A small toy quadcopter stands on this part, which carries its motors, cell and board. Floor z = 0, craft centre x = y = 0, tail +y; mm.

- Upper half: seam z = 9.1. Flanks from the centre plane, at steps of 2.5: sides 10.9/11.1/11.7/12.8/14.6/16.8/19.1/21.4/23.7, ends 12.6/12.7/13.1/13.9/15.2/17.0/19.1/21.4/23.7. Pockets at -11, 0, 11 along each (none at rear centre): 2.4 long, 0.6 deep, inset 0.44.
- Motors at ±18.5, ±18.5: 6.0 x 12, lower rims z = 1.0, two 0.3 leads from below up to the board. Fitting propellers pushes 20 N down.
- Guard struts on the seam, outward, 2.7 wide.
- Cell: up to 15.5 x 21.5, underside z = 1.2.
- Board: underside z = 8.3, rear shelf 9.5 wide; switch knob below it sweeps 2.8.
- Screws at ±10.4, ±11.2: 1.4, heads 2.7, seats z = 7.35.
- Light pins 18.6 out on the diagonals: shank 1.7, head 2.2, shoulder z = 6.6.

Yearly: 100,000.

The 20 N push settles the layout: each motor stands on a ledge 1.0 above the floor, inside a pod that is also a foot. The can's rim presses on about 5 mm², some 4 MPa, and the arm carries none of it while the craft stands.

I choose injection-moulded ABS, with walls near 0.95 and everything drawn vertically. Eight crush ribs on a 5.91 circle hold each can in its drafted bore. The foot is open 4.5 under the motor, and a channel beside the can widens upward like a funnel for the leads.

The belly's bay is about 16.4 x 22.1 at its floor and opens upward, so the largest cell drops in. Its underside stays 0.25 off the floor.

A keel down to z = 5.6 stiffens each arm. The light pins' holes in it are 1.68, with three flats on 1.62 that grip the shank. Low bosses carry the board over the screws. Eleven lips, 0.42 thick, lead the halves together, and a lug under each strut supports the guard.

CAD program (CadQuery, mm):

```python
"""Lower shell."""

import math
import cadquery as cq

ARM = 18.5  # each rotor axis from both centre planes
DIAGONAL = ARM * math.sqrt(2)
SEAM = 9.1  # height of the joint between the shells
WALL = 0.95
DRAFT, BORE_DRAFT = math.tan(math.radians(1.5)), math.tan(math.radians(0.6))
STATION = 2.5
SIDE_SEAM = (10.9, 11.1, 11.7, 12.8, 14.6, 16.8, 19.1, 21.4, 23.7)
END_SEAM = (12.6, 12.7, 13.1, 13.9, 15.2, 17.0, 19.1, 21.4, 23.7)
CROWN = 14.0
TRAY_BOTTOM, TRAY_R = 7.0, 1.3  # underside of the arms
BELLY_W, BELLY_FRONT, BELLY_REAR = 19.0, -12.4, 12.3
BELLY_R, BELLY_BOTTOM, BELLY_EDGE_R, BELLY_STEP_Z, BELLY_STEP = 2.7, 0.25, 1.2, 2.4, 0.25
BAY_DRAFT = 2.8  # the cell's bay is a funnel without a ledge, 16.3 x 22 at its floor
LIPS_AT = (-11.0, 0, 11.0)
LIP_L = 2.0
LIP_INSET = 0.5
LIP_T = 0.42
LIP_H = 0.5
KEEL_BOTTOM, KEEL_W, KEEL_TOP_W = 5.6, 3.6, 5.0  # under each arm, from the belly to the pod: it backs up the motor
PORT_W = 4.8
COLLAR_D = 9.7
POD_D, FOOT_R, BAND_D, BAND_BOTTOM = 8.0, 0.9, 8.7, 7.5
SLOT_ANGLE, SLOT_TOP = 36, 5.6
SADDLE_W, SADDLE_BOTTOM = 2.8, 7.8  # a lug under each strut of the guard
CHANNEL_W, CHANNEL_REACH = 3.4, 4.55
LEAD_WAY_W, LEAD_WAY_REACH, FUNNEL_W, FUNNEL_BOTTOM = 1.5, 3.7, 3.0, 6.6
FOOT_HOLE_D, LEAD_WAY_DEPTH = 4.5, 0.5  # each foot is open under the rear cap: the leads lie free however the can is turned
MOTOR_D = 6.0
MOTOR_BOTTOM = 1.0
POD_BORE, MOTOR_GRIP, GRIP_L = 6.05, 0.09, 2.8  # crush ribs grip each can's lower end in its pod
FOOT_RIBS = 8
BOARD_TOP, BOARD_T = SEAM, 0.8
BOARD_Z = BOARD_TOP - BOARD_T
TONGUE_TIP = 20.9
LED_AT = 18.6
SHELF_W = 9.5
LENS_D = 1.7
LENS_HEAD_D = 2.2
LENS_SEAT = 6.6
LENS_TIP = 4.4
LENS_HOLE_D, LENS_GRIP = 1.68, 0.08  # its hole is just tight, and three flats in it grip where the sizes scatter
SCREW_X, SCREW_Y, SCREW_SEAT = 10.4, 11.2, BOARD_Z - WALL
CLEARANCE_D = 1.7
COUNTERBORE_D = 3.1
SEAT_BOSS_D = 4.7
SWITCH_H = 1.4
CELL_Y, CELL_Z = (BELLY_FRONT + BELLY_REAR) / 2, BELLY_BOTTOM + WALL


def ring(part, radius, count, start):
    """Copies of a part round the z axis, each with its x pointing outward."""
    places = cq.Workplane("XY").polarArray(radius, start, 360, count)
    return places.eachpoint(lambda place: part.val().moved(place)).combine()


def at_pods(part):
    """The four rotor axes, each with its x pointing away from the body."""
    return ring(part, DIAGONAL, 4, 45)


def at_screws(part):
    places = cq.Workplane("XY").rarray(2 * SCREW_X, 2 * SCREW_Y, 2, 2)
    return places.eachpoint(lambda place: part.val().moved(place)).combine()


def at_lenses(part):
    return ring(part, LED_AT, 4, 45)


def outline(*points):
    return cq.Sketch().polygon([*points, points[0]])


def corner(x, y):
    return cq.selectors.NearestToPointSelector((x, y, 0))


def pin(d, z0, z1, slope=BORE_DRAFT):
    """A drafted round, d across at z0, narrowing toward z1."""
    height = abs(z1 - z0)
    cone = cq.Solid.makeCone(d / 2, d / 2 - slope * height, height, cq.Vector(0, 0, z0), cq.Vector(0, 0, math.copysign(1, z1 - z0)))
    return cq.Workplane(obj=cone)


def three_flats(d, grip_d, z0, z1):
    """A hole, d across, with three flats that touch a circle of grip_d."""
    flats = cq.Workplane("XY").workplane(offset=z0).polygon(3, 2 * grip_d).extrude(z1 - z0)
    return cq.Workplane("XY").workplane(offset=z0).circle(d / 2).extrude(z1 - z0).intersect(flats)


def crush_ribs(count, end, way):
    """V-ribs in a motor's bore, from its closed end up (1) or down (-1) to their lead-in"""
    crest, root, start = (MOTOR_D - MOTOR_GRIP) / 2, POD_BORE / 2 + 0.1, end + way * GRIP_L
    rib = (
        cq.Workplane("XY")
        .workplane(offset=end)
        .polyline([(crest, 0), (root, crest - root), (root, root - crest)])
        .close()
        .extrude(way * GRIP_L)
    )
    return ring(rib, 0, count, 180 / count).cut(pin(2 * root - 0.1, start, start - way * 0.8, 0.3))


def lower_flank(seam, wall):
    bottom, r = TRAY_BOTTOM + wall, TRAY_R - wall * 0.7
    side = [(seam - (SEAM - z) * 2 * DRAFT, z) for z in (SEAM + 1, SEAM, bottom + r * 1.2, bottom + r * 0.9)]
    bilge = [(side[-1][0] - r * (1 - math.cos(a)), bottom + r * (0.9 - math.sin(a))) for a in map(math.radians, (25, 50))]
    return side + bilge + [(bilge[-1][0] - r * 0.7, bottom - r * 0.25)]


def inset_seam(seams, k, inset):
    """The seam's distance from the centre plane at station k, moved inward square to itself."""
    ahead = min(k + 1, len(seams) - 1)
    slope = (seams[ahead] - seams[abs(k - 1)]) / ((ahead - k + 1) * STATION)
    return seams[k] - inset * math.hypot(1, slope)


def scoop(seams, wall):
    """All that lies outside one flank, on the +y side, lofted along x."""
    last = len(seams) - 1
    sections = []
    for station in range(-last, last + 1):
        line = lower_flank(inset_seam(seams, abs(station), wall), wall)
        sections.append(
            cq.Workplane("YZ")
            .workplane(offset=station * STATION)
            .spline(line)
            .lineTo(DIAGONAL + 1, line[-1][1])
            .lineTo(DIAGONAL + 1, line[0][1])
            .close()
            .val()
        )
    return cq.Workplane(obj=cq.Solid.makeLoft(sections))


def seam_strips(section, length):
    """A section of (inset, height over the seam), lofted along each flank and cut to short lengths at the lips' places."""
    last = len(SIDE_SEAM) - 3
    places = cq.Workplane("XY").pushPoints([(x, 0) for x in LIPS_AT]).rect(length, 2 * DIAGONAL).extrude(CROWN)
    strips = []
    for seams, start in ((END_SEAM, 0), (SIDE_SEAM, 90)):
        sections = [
            cq.Workplane("YZ")
            .workplane(offset=station * STATION)
            .polyline([(inset_seam(seams, abs(station), inset), SEAM + height) for inset, height in section])
            .close()
            .val()
            for station in range(-last, last + 1)
        ]
        strip = cq.Workplane(obj=cq.Solid.makeLoft(sections)).intersect(places)
        strips.append(ring(strip, 0, 2, start))
    return strips[0].union(strips[1])


def star(blank, wall):
    """A round blank, hollowed to an X by its four flanks."""
    body = blank
    for seams, start in ((END_SEAM, 0), (SIDE_SEAM, 90)):
        body = body.cut(ring(scoop(seams, wall), 0, 2, start))
    return body


def tray(wall):
    """The blank of the lower shell's arms."""
    return pin(2 * DIAGONAL - 2, SEAM + wall / 3, TRAY_BOTTOM + wall)


def lower_pod():
    foot, band, channel_top = POD_D / 2 - 0.02, BAND_D / 2 - 0.05, TRAY_BOTTOM + 0.5
    side = (
        outline((0, 0.1), (0, SEAM), (-CHANNEL_REACH - 0.4, SEAM), (-CHANNEL_REACH - 0.4, 0.1))
        .vertices(corner(-CHANNEL_REACH, 0))
        .fillet(2.4)
    )
    channel = (
        cq.Workplane("XY", origin=(-CHANNEL_REACH / 2, 0, channel_top))
        .placeSketch(cq.Sketch().rect(CHANNEL_REACH + 0.2, CHANNEL_W + 0.2).vertices().fillet(0.7))
        .extrude(-channel_top, taper=1)
        .intersect(cq.Workplane("XZ").placeSketch(side).extrude(CHANNEL_W, both=True))
    )
    section = (
        outline((0, 0), (foot, 0), (POD_D / 2 + 0.05, BAND_BOTTOM - 0.3), (band, BAND_BOTTOM), (BAND_D / 2, SEAM), (0, SEAM))
        .vertices(corner(foot, 0))
        .fillet(FOOT_R)
    )
    pod = cq.Workplane("XZ").placeSketch(section).revolve(360, (0, 0, 0), (0, 1, 0))
    return channel.union(pod).union(saddle())


def saddle():
    """The lug that carries the root of the guard's strut; it ends flush with the upper half's round collar over the motor."""
    rim = COLLAR_D / 2
    section = (
        outline((0, SADDLE_BOTTOM), (rim - 0.05, SADDLE_BOTTOM), (rim, SEAM), (0, SEAM))
        .vertices(corner(rim, SADDLE_BOTTOM))
        .fillet(0.4)
    )
    lug = cq.Workplane("XY", origin=(rim, 0, SEAM)).rect(rim, SADDLE_W).extrude(-2, taper=1.5)
    return cq.Workplane("XZ").placeSketch(section).revolve(360, (0, 0, 0), (0, 1, 0)).intersect(lug)


def keel():
    """Reaches inward from a rotor axis"""
    top, start = TRAY_BOTTOM + 0.4, math.hypot(SCREW_X, SCREW_Y) - COUNTERBORE_D - DIAGONAL
    section = (
        outline((KEEL_W / 2, KEEL_BOTTOM), (KEEL_TOP_W / 2, top), (-KEEL_TOP_W / 2, top), (-KEEL_W / 2, KEEL_BOTTOM))
        .vertices("<Y")
        .fillet(0.5)
    )
    return cq.Workplane("YZ").workplane(offset=start).placeSketch(section).extrude(-start - POD_BORE / 2)


def screw_tower():
    """The wall round a screw's counterbore, which ends flush with the keel"""
    return pin(COUNTERBORE_D + 2 * WALL + 0.1, TRAY_BOTTOM + WALL, KEEL_BOTTOM, DRAFT).edges("<Z").chamfer(0.6)


def pod_room():
    """The motor's bore, ribbed at its foot; its lead-in; the hole under it; and the leads' way beside it, which opens as a funnel"""
    foot, hole, top, deck, groove = POD_BORE / 2, FOOT_HOLE_D / 2, SEAM + 0.5, TRAY_BOTTOM + WALL, MOTOR_BOTTOM - LEAD_WAY_DEPTH
    mouth, ramp_end = foot + BORE_DRAFT * (SEAM - MOTOR_BOTTOM), TONGUE_TIP - DIAGONAL
    half = [(LEAD_WAY_W / 2 - 0.06, 0), (LEAD_WAY_W / 2 + 0.03, FUNNEL_BOTTOM), (FUNNEL_W / 2, top)]
    side = (
        outline(
            (0, groove), (0, top), (ramp_end, top), (ramp_end, deck + 0.2),
            (-LEAD_WAY_REACH - 0.07, FUNNEL_BOTTOM - 0.4), (-LEAD_WAY_REACH, groove),
        )
        .vertices(corner(-LEAD_WAY_REACH, groove))
        .fillet(1.1)
        .reset()
        .vertices(corner(-LEAD_WAY_REACH, FUNNEL_BOTTOM - 0.4))
        .fillet(1.0)
    )
    funnel = cq.Workplane("YZ").polyline(half + [(-y, z) for y, z in reversed(half)]).close().extrude(ramp_end - 1)
    lead_way = cq.Workplane("XZ").placeSketch(side).extrude(FUNNEL_W, both=True).intersect(funnel)
    bore = (
        cq.Workplane("XZ")
        .polyline([
            (0, -0.1), (hole - 0.04, -0.1), (hole, MOTOR_BOTTOM - 0.25), (hole + 0.25, MOTOR_BOTTOM), (foot, MOTOR_BOTTOM),
            (mouth, SEAM - 0.3), (mouth + 0.3, SEAM), (mouth + 0.3, top), (0, top),
        ])
        .close()
        .revolve(360, (0, 0, 0), (0, 1, 0))
    )
    return lead_way.union(bore).cut(crush_ribs(FOOT_RIBS, MOTOR_BOTTOM, 1))


def seam_lips():
    """Chamfered at the top, they lead the shells together and keep their walls flush"""
    outer, inner = LIP_INSET, LIP_INSET + LIP_T
    return seam_strips(((outer, -0.2), (outer + 0.02, LIP_H / 2), (outer + 0.15, LIP_H), (inner - 0.02, LIP_H), (inner, -0.2)), LIP_L)


def tub(inset, top, bottom, corner_r, edge_r, draft):
    section = cq.Sketch().rect(BELLY_W - 2 * inset, BELLY_REAR - BELLY_FRONT - 2 * inset).vertices().fillet(corner_r)
    return (
        cq.Workplane("XY", origin=(0, CELL_Y, top))
        .placeSketch(section)
        .extrude(bottom - top, taper=draft)
        .faces("<Z")
        .edges()
        .fillet(edge_r)
    )


def lower_skin():
    return (
        star(tray(0), 0)
        .union(tub(0, TRAY_BOTTOM + 0.8, BELLY_STEP_Z, BELLY_R, 0.15, 1))
        .union(tub(BELLY_STEP, TRAY_BOTTOM + 0.8, BELLY_BOTTOM, BELLY_R, BELLY_EDGE_R, 1))
        .union(at_pods(lower_pod()))
        .union(at_pods(keel()))
        .union(at_screws(screw_tower()))
        .union(seam_lips())
    )


def lower_room():
    room = (
        star(tray(WALL), WALL)
        .cut(at_pods(pin(POD_D + 0.5, TRAY_BOTTOM, SEAM + 2)))
        .union(at_pods(pod_room()))
        .union(tub(WALL, BOARD_Z, CELL_Z, BELLY_R - WALL, 0.3, BAY_DRAFT))
        .cut(at_screws(pin(SEAT_BOSS_D, BELLY_STEP_Z, BOARD_Z, DRAFT)))
        .union(at_lenses(pin(LENS_HEAD_D + 0.2, BOARD_Z, LENS_SEAT, DRAFT)))
    )
    for width, floor in ((SHELF_W + 0.5, BOARD_Z), (PORT_W + 0.1, BOARD_Z - SWITCH_H - 0.1)):  # notches for the board's shelf and the switch's knob
        notch = cq.Workplane("XY", origin=(0, END_SEAM[0] - 0.5, SEAM + 1)).rect(width, 3.0).extrude(floor - SEAM - 1, taper=3)
        room = room.union(notch)
    return room


def pod_slots():
    """Four slots with radial sides; a rim under the motor still joins the legs between them."""
    reach, rim = POD_D / 2 + 0.3, POD_BORE / 2 - 0.07
    angle = math.radians(SLOT_ANGLE / 2)
    half = reach * math.tan(angle)
    slot = (
        cq.Workplane("XY")
        .workplane(offset=-0.1)
        .moveTo(rim * math.cos(angle), -rim * math.sin(angle))
        .lineTo(reach, -half)
        .lineTo(reach, half)
        .lineTo(rim * math.cos(angle), rim * math.sin(angle))
        .threePointArc((rim, 0), (rim * math.cos(angle), -rim * math.sin(angle)))
        .close()
        .extrude(SLOT_TOP + 0.1, taper=0.7)
    )
    return ring(slot, 0, 4, 45)


def lower_openings():
    """What is open from below: four slots in each pod, the screws' counterbores and the holes for the lenses."""
    lens_top = LENS_SEAT + 0.05
    return (
        at_pods(pod_slots())
        .union(at_screws(pin(COUNTERBORE_D, SCREW_SEAT, BELLY_BOTTOM, -BORE_DRAFT)))
        .union(at_screws(pin(CLEARANCE_D, SCREW_SEAT - 0.2, BOARD_Z + 0.05)))
        .union(at_lenses(three_flats(LENS_HOLE_D, LENS_D - LENS_GRIP, lens_top, lens_top + LENS_TIP - LENS_SEAT)))
    )


result = lower_skin().cut(lower_room()).cut(lower_openings())
```
